A spur pinion is keyed to the 19 mm shaft of a robot's motor, and this piece keeps it from creeping off the end. The pinion's face stands 1 mm beyond the shaft's end. Its keyway reaches 12.7 mm from the axis, and its tooth roots begin 20.6 mm from the axis. The shaft has an M6 thread, 14 mm deep, for a cap screw with a 10 mm head. Above the pinion's face there are 15 mm of free height, screw head included. The key carries the torque and straight teeth give no steady thrust, so only vibration has to be resisted, in grease. The maker needs 500 a year.

The screw's head is smaller than the pinion's bore, so something must bridge the two. A plain disc turned from C45 bar is enough, and oil protects it until the grease does.

Its diameter is 28 mm. The flat face then still bears on the pinion outside the keyway's corners, while the edge stays well inside the tooth roots.

The 6.6 mm bore clears the M6 screw. The disc is 4 mm thick and touches only the pinion, because the shaft ends 1 mm lower; the screw therefore really clamps the gear against its shoulder. An M6 × 16 screw leaves 16 − 4 − 1 = 11 mm in the thread. Disc and head together take 10 of the 15 mm available.

CAD program (CadQuery, mm):

```python
"""Pinion washer."""

import cadquery as cq

LEAD = 0.4

result = (
    cq.Workplane("XY")
    .circle(28 / 2)
    .circle(6.6 / 2)
    .extrude(4)
    .edges("%CIRCLE")
    .chamfer(LEAD)
)
```
